The piston of a pipette's lower unit carries a steel core, which a magnet in the handle pulls up and down. This part keeps the core captive. Heights are from its foot; sizes are diameters.

- Core: 6.7 mm, edges chamfered 0.2; it travels between heights 4.0 and 29.5 and must be stopped at the top.
- Magnet carrier: 5.8 mm, enters from above and follows the core down to height 10.
- When the lower unit is pulled off the handle, the upper stop must part the magnet, which holds about 7 N.
- Shaft: inside thread M10 x 0.75, engaged over 6 mm from the foot; above it a 10.3 mm bore, ending at height 22.
- Handle: bore narrowing from 10.2 to 10.0 between heights 22 and 32.
- Piston guide: a 7.58 mm plug presses 2.8 mm into the foot, and its flange is clamped beneath.
- Unscrewed with wet fingers, then steamed at 121 °C.

Make 20,000 a year.

A thin tube with a fine thread and a press fit has to keep its size through repeated steaming, which points to PPS with 40% glass.

The tube is 31 mm long. Its bore tapers from 7.5 mm at the foot to just under 7 mm, which clears the core and lets the mould's core draw.

At 29.5 a lip closes the bore to 6.1 mm. It has to pass the 5.8 mm carrier and stop the 6.7 mm core, so the overlap is only 0.3 mm a side, and 0.1 mm after the core's chamfer. That ring of about 1.9 mm² takes the magnet's 7 N at under 4 MPa. The mouth above flares to guide the carrier in.

The top 9 mm stand out of the shaft and carry twelve flutes for the fingers. They are cut into the barrel, since the handle's bore leaves no room for raised ribs. Two jaws of the mould free the thread and the gate lies on the plain barrel.

CAD program (build123d, mm):

```python
"""Retention sleeve."""

from build123d import *

SLEEVE_FOOT = 140
SHAFT_TOP = 162
PISTON_L = 45.5
PISTON_END = 105
STROKE = 17
CORE_H = 6
CORE_SEAT = 4
CORE_FOOT = PISTON_END + PISTON_L - CORE_SEAT
POLE = CORE_FOOT + CORE_H  # where magnet and core meet
GUIDE_D = 7.5
GUIDE_SEAT = 2.8
SLEEVE_THREAD = (10, 0.75, 6)
SLEEVE_FLUTES = 12
UP = (Align.CENTER, Align.CENTER, Align.MIN)


def outline(plane, *corners):
    """A closed outline; a corner's third number is its radius."""
    with BuildSketch() as sketch:
        Polygon(*[c[:2] for c in corners], align=None)
        for x, y, r in (c for c in corners if len(c) == 3):
            fillet(sketch.vertices().sort_by_distance((x, y, 0))[0], r)
    return plane * sketch.sketch


r, long, lip = SLEEVE_THREAD[0] / 2, SLEEVE_THREAD[2], POLE + STROKE - SLEEVE_FOOT
with BuildPart() as sleeve:
    revolve(outline(Plane.XZ, (GUIDE_D / 2, 0), (r, 0), (r, long), (r - 0.05, long), (4.7, lip + 1.5, 0.5), (3.6, lip + 1.5), (3.05, lip + 0.8), (3.05, lip), (3.48, lip), (GUIDE_D / 2, GUIDE_SEAT)), Axis.Z)
    with Locations((0, 0, SHAFT_TOP - SLEEVE_FOOT)), PolarLocations(5.1, SLEEVE_FLUTES):
        Cone(0.65, 0.75, 10, align=UP, mode=Mode.SUBTRACT)

result = sleeve.part
```
